Elastic body that measures torque between a gear cup and a robot link: 30 N m rated, 134 N m peak. Heights in mm from the front face of the output bearing's inner ring; the fixed outer ring, 66 in bore, stands 0.3 higher.

- Bearing ring: bore 45.6; M2.5 threads at radius 25.1, 15° and every 30°. It takes the link's 30 N m tilt, which must not reach the gauges.
- Cup: wall 42.3 across, boss 19–31, clamped at 7.5 on a 0.1 mm diamond-coated shim of friction 0.5. Nine M3 at radius 12.5: 24, 60, 96°, repeated every 120°; 4 mm pins at 0, 120, 240°.
- A 19 mm neck centres the hub.
- Link side, radius 30, seated at 6: sixteen M2.5 from 11.25° every 22.5°; four M2.5 at 0, 90, 180, 270°; 2.5 mm pins at 45, 225°.
- Four gauges, 4.4 radially by 5, at least 0.15 mV/V at 30 N m.
- Board: M2 at radius 13, 42° and every 120°.
- Key access at 78° and 198°, height 9.5.
- Keep grease below. 1,000 yearly.

The tilt must pass from link to bearing without crossing the gauges, so both are fixed to one stiff rim, 65 mm across and 6 mm thick. Only torque then goes through the thin part. I make that part a closed web and not spokes, because it also keeps the grease below. The hub's screws still need a thread locker that seals, and the hollow pins, the neck and the fit in the bearing ring a liquid gasket, or grease creeps past them.

The web is 0.8 mm thick. At the hub's edge, 134 N m gives 134,000 / (2 pi x 15.5² x 0.8) = 111 MPa of shear, low for 42CrMo4. At the gauges' radius of 18.6 mm, 30 N m gives about 0.2 mV/V.

The cup ends above the rim, so a 0.9 mm wall rises from rim to web and clears the cup by 0.55 mm. The hub is 3 mm thick for the M3 threads. Counterbores 2.7 deep sink the bearing screws' heads below the link's seat. Two slots in the hub let a key in and stop at the web's upper face, so the web stays whole. Web, bore and seats are turned.

CAD program (build123d, mm):

```python
"""Torque sensor. A closed web between the flexspline's hub and the rim that the link is bolted to."""

from math import cos, radians, sin
from build123d import *

COLLAR_D = 80
RING_D = 65
Z_SEAM = 64.2
EDGE = 0.3
FLOAT = 0.02
CLEAR = {2: 2.4, 2.5: 2.7, 3: 3.4}
QUARTERS, THIRDS = (0, 90, 180, 270), (0, 120, 240)
NOTCH_R = 1.6
FRONT_BEARING = (30, 37, 4)
Z_FRONT_BEARING = 36.8
CAM_FLANGE_T = 1.3
Z_RETAINER = Z_FRONT_BEARING + FRONT_BEARING[2]
FLEX_L = 23.7
FLEX_BOSS = (19, 31, 3)
Z_CAM = Z_RETAINER + CAM_FLANGE_T
Z_FLEX = Z_CAM - 0.2
INNER_BORE = 45.6
OUTPUT_R, OUTPUT_M, OUTPUT_ANGLES = 30, 2.5, [(k + 0.5) * 22.5 for k in range(16)]
LINK_DOWEL_D, LINK_DOWEL_ANGLES = 2.5, (45, 225)  # for ISO 2338 pins
Z_SENSOR, SENSOR_SPIGOT, SENSOR_BORE, DOME_D, WEB_T, HUB_T = 58.2, 1.2, 43.4, 45.2, 0.8, 3
RIM_SCREW_R = 25.1
RIM_M = 2.5
RIM_SINK = (4.8, 2.7)
RIM_ANGLES = range(15, 360, 30)
HUB_R = 12.5
HUB_M = 3
HUB_SCREWS = [a + s for a in THIRDS for s in (24, 60, 96)]
SHIM_T = 0.1
DOWEL, DOWEL_ANGLES = (4, 6), THIRDS  # ISO 8752, for holes of 4 H12: they give where the holes miss each other, so the neck alone centres cup and sensor
SET_ANGLES = (78, 198)
KEY_SLOT_W = 2.5
AMP_R = 13
AMP_ANGLES = [a + 42 for a in THIRDS]
Z_HUB = Z_FLEX + FLEX_L + SHIM_T


def polar(r, angle, *z):
    return (r * cos(radians(angle)), r * sin(radians(angle)), *z)


def around(r, angles, z=0):
    return [polar(r, a, z) for a in angles]


def section(*points):
    """Half section through (radius, height); a third figure breaks that corner, a negative one rounds it."""
    with BuildSketch(Plane.XZ) as half:
        Polygon(*[p[:2] for p in points], align=None)
        for r, z, size in [p for p in points if len(p) == 3]:
            corner = half.vertices().sort_by_distance((r, z, 0))[0]
            chamfer(corner, size) if size > 0 else fillet(corner, -size)
    return half.sketch


def notch(angle, inner, width, radius=NOTCH_R):
    """Outline of a radial slot, from the radius "inner" out to radius 40."""
    length = COLLAR_D / 2 - inner
    with BuildSketch() as plan:
        with PolarLocations(inner + length / 2, 1, angle):
            RectangleRounded(length, width, radius)
    return plan.sketch


def torque_sensor_section():
    z = lambda height: height - Z_SENSOR
    bore, spigot, (neck, hub, _), under = SENSOR_BORE / 2, (INNER_BORE - FLOAT) / 2, FLEX_BOSS, z(Z_HUB)
    return section((bore, -SENSOR_SPIGOT), (spigot, -SENSOR_SPIGOT, EDGE), (spigot, 0), (RING_D / 2, 0, EDGE), (RING_D / 2, z(Z_SEAM), 0.2), (DOME_D / 2, z(Z_SEAM)), (DOME_D / 2, under + WEB_T, EDGE),
                   (hub / 2, under + WEB_T, -0.4), (hub / 2, under + HUB_T), (neck / 2, under + HUB_T), (neck / 2, under, 0.2), (bore, under, -0.4))


with BuildPart() as sensor:
    revolve(torque_sensor_section(), Axis.Z)
    with Locations(*around(OUTPUT_R, [*OUTPUT_ANGLES, *QUARTERS])):
        Hole(OUTPUT_M / 2)
    with Locations(*around(OUTPUT_R, LINK_DOWEL_ANGLES)):
        Hole(LINK_DOWEL_D / 2)
    with Locations(*around(RIM_SCREW_R, RIM_ANGLES, Z_SEAM - Z_SENSOR)):
        CounterBoreHole(CLEAR[RIM_M] / 2, RIM_SINK[0] / 2, RIM_SINK[1])
    for r, angles, d in ((HUB_R, HUB_SCREWS, HUB_M), (HUB_R, DOWEL_ANGLES, DOWEL[0]), (AMP_R, AMP_ANGLES, 2)):
        with Locations(*around(r, angles)):
            Hole(d / 2)
    with BuildSketch(Plane.XY.offset(Z_HUB + WEB_T - Z_SENSOR)):  # ways for the key to the set screws in the neck
        add([notch(angle, 0, KEY_SLOT_W, 1) for angle in SET_ANGLES])
    extrude(amount=HUB_T, mode=Mode.SUBTRACT)

result = sensor.part
```
